A robot's control cabinet, 1,000 mm long and 200 mm high at its front, needs a door that one fitter can remove without dropping it; 120 a year. From the front's lower right corner, with x running to the left, the 20 mm flanges along top and bottom hold M4 nuts at x = 40, 347, 653 and 960 mm, z = 11 and 189 mm, and two headed studs at x = 200 and 800, z = 189 (neck 2.6 mm, head 4.6 mm, 1.8 mm under the head), while an M6 earth terminal belongs at x = 62, z = 110. A fan with 50 cm² of free area in the right end wall must move air past servo modules standing between x = 557 and 822 mm, in a guarded but warm workshop, and the door carries only its own weight.

The studs allow 1.8 mm under their heads, so I use 1.52 mm sheet steel, laser-cut flat. The flanges stiffen it once it is screwed down, so it needs no bends. At 1,000 x 196 mm it stays 2 mm inside the cabinet's top and bottom edges.

Two keyholes let it hang when its eight screws are out: a 6.1 mm opening passes the stud's head, and a 3.2 mm slot above it drops 7 mm onto the neck. The fitter lifts the door 7 mm to free it.

The vents lie at the end away from the fan, from x = 717 to 899 mm, so that air has to pass the first two servo modules and reach the third. The 24 slots of 56 x 6 mm give 79 cm², more than the fan's 50, and leave 10 mm webs. They have no filter. Cut edges are broken by 0.3 mm, and the powder coat is masked at the earth screw.

The part in FreeCAD (millimetres):

```python
"""Cabinet door."""

import math
import FreeCAD as App
import Part
from FreeCAD import Vector

BACK = Vector(0, 1, 0)
CLEAR = {3: 3.4, 4: 4.5, 5: 5.5, 6: 6.6, 8: 9, 16: 17.5}  # ISO 273, medium
THIN = 1.52
EDGE_BREAK = 0.3  # on the cut edges of pieces that are too large or too limp for the tumbler: they are brushed before they are coated
CABINET = (1000, 260, 200)
DOOR_HOLES = [(x, z) for x in (40, 347, 653, 960) for z in (11, 189)]
DOOR_STUDS, STUD_NECK, STUD_HEAD, DOOR_LIFT = [(x, 189) for x in (200, 800)], 2.6, 4.6, 7  # the door hangs on these when its screws are out
DOOR_VENTS, VENT = [(720 + 16 * k, z) for k in range(12) for z in (65, 135)], (56, 6)
DOOR_EARTH = (62, 110)


def screw_holes(points, size, depth):
    return [Part.makeCylinder(CLEAR[size] / 2, depth, Vector(x, 0, z), BACK) for x, z in points]


def slot(x, z, lift, width, radius):
    """An upright slot through the sheet, with its lower end of the given radius centred on (x, z)."""
    half = width / 2
    neck = math.sqrt(radius**2 - half**2)
    a = Vector(x - half, 0, z + neck)
    b = Vector(x - half, 0, z + lift)
    c = Vector(x + half, 0, z + lift)
    d = Vector(x + half, 0, z + neck)
    wire = Part.Wire([
        Part.LineSegment(a, b).toShape(),
        Part.Arc(b, Vector(x, 0, z + lift + half), c).toShape(),
        Part.LineSegment(c, d).toShape(),
        Part.Arc(d, Vector(x, 0, z - radius), a).toShape(),
    ])
    return Part.Face(wire).extrude(BACK * THIN)


def break_edges(piece, sheet, size):
    """Both sides of every cut through a sheet, except round holes."""
    edges = [e for e in piece.Edges if len(e.Vertexes) == 2 and abs(e.Length - sheet) > 0.01]
    return piece.makeChamfer(size, edges)


door = Part.makeBox(CABINET[0], THIN, CABINET[2] - 4, Vector(0, 0, 2))
door = door.makeFillet(4, [e for e in door.Edges if abs(e.Length - THIN) < 0.01])

cuts = screw_holes(DOOR_HOLES, 4, THIN)
cuts += screw_holes([DOOR_EARTH], 6, THIN)
cuts += [slot(x, z - DOOR_LIFT, DOOR_LIFT, STUD_NECK + 0.6, STUD_HEAD / 2 + 0.75) for x, z in DOOR_STUDS]  # keyholes
length, width = VENT
cuts += [slot(x, z - (length - width) / 2, length - width, width, width / 2) for x, z in DOOR_VENTS]
door = door.cut(cuts)

door = break_edges(door, THIN, EDGE_BREAK)

result = door
Part.show(result)
```
